In a small indoor robot, two posts hold the front of a sensor deck above the floor plate.

- Datum: top face of the floor plate, z = 0. The plate is 6 mm thick, with a 6.6 mm hole on the post's axis.
- The deck's underside lies at z = 105. Four ground rods with shoulders 105 mm apart carry the same deck, so the post must match them.
- Deck and cover above are 3 mm each; the deck's hole is 6.6 mm.
- An M6 screw enters from each end, reaching 10 mm past the floor plate and 8.4 mm past the deck.
- Each screw clamps with at most 5 kN. The weight carried is under 50 N.
- The post must be held from turning while either screw is tightened.
- Dry indoor air, with some disinfectant vapour.
- 600 a year.

Length and clamp load matter here; the weight is trivial. I turn the post from 15 mm hexagon bar in free-cutting steel. The flats take a spanner anywhere along the post, so no extra milling is needed.

Both ends are faced to 105 mm and tapped M6, 17 mm deep in a 22 mm drilled hole. The longer screw enters 10 mm, so neither can bottom, and 59 mm of solid bar remains between the holes.

The ends are chamfered to a 14 mm round face, which keeps the hexagon's corners off the painted plates. Around a 6.6 mm hole that face has 120 mm², so 5 kN presses it with 42 MPa, which mild steel plate bears easily. The section beside the thread, about 167 mm², sees 30 MPa.

Zinc plating is enough against the vapour.

The part in build123d (millimetres):

```python
"""Lidar post."""

from functools import cache
from math import radians, tan
from build123d import *

PITCH = {3: 0.5, 4: 0.7, 5: 0.8, 6: 1}
ROD_L = 105
POST_FLATS, POST_NECK, POST_TAP, POST_DRILL, POST_CHAMFER = 15, 12, 17, 22, 0.5   # hexagon bar, for gripper and spanner
CUT = Mode.SUBTRACT
DOWN = Rot(180, 0, 0)


def section(*points):
    """A half section (radius, z), to be revolved about z; a third number rounds that corner."""
    with BuildSketch(Plane.XZ) as half:
        with BuildLine():
            Polyline(*[p[:2] for p in points], close=True)
        make_face()
        for r, z, rounding in (p for p in points if len(p) == 3):
            fillet(half.vertices().sort_by_distance((r, z))[0], rounding)
    return half.sketch


def tapped_hole(d, tap, drill):
    """A blind tapped hole from z = 0 down, with its drill's point."""
    core = (d - PITCH[d]) / 2
    with BuildPart() as hole:
        revolve(section((0, 0), (d / 2, 0), (d / 2, -tap), (core, -tap), (core, -drill), (0, -drill - core * tan(radians(20)))), Axis.Z)
    return hole.part


def post(length, neck=0):
    """A hexagon post, tapped M6 at both ends; over the last `neck` it is turned down to leave a shoulder."""
    face, r, c = POST_FLATS / 2 - POST_CHAMFER, POST_NECK / 2, POST_CHAMFER
    top = [(face + 2, length - neck), (r, length - neck), (r, length - c), (r - c, length)] if neck else [(face + 2, length - 2), (face, length)]
    with BuildPart() as part:
        with BuildSketch():
            RegularPolygon(POST_FLATS / 2, 6, major_radius=False)
        extrude(amount=length)
        revolve(section((0, 0), (face, 0), (face + 2, 2), *top, (0, length)), Axis.Z, mode=Mode.INTERSECT)
        with Locations(DOWN, Pos(0, 0, length)):
            add(tapped_hole(6, POST_TAP, POST_DRILL), mode=CUT)
    return part.part


@cache
def make_lidar_post():
    return post(ROD_L)


result = make_lidar_post()
```
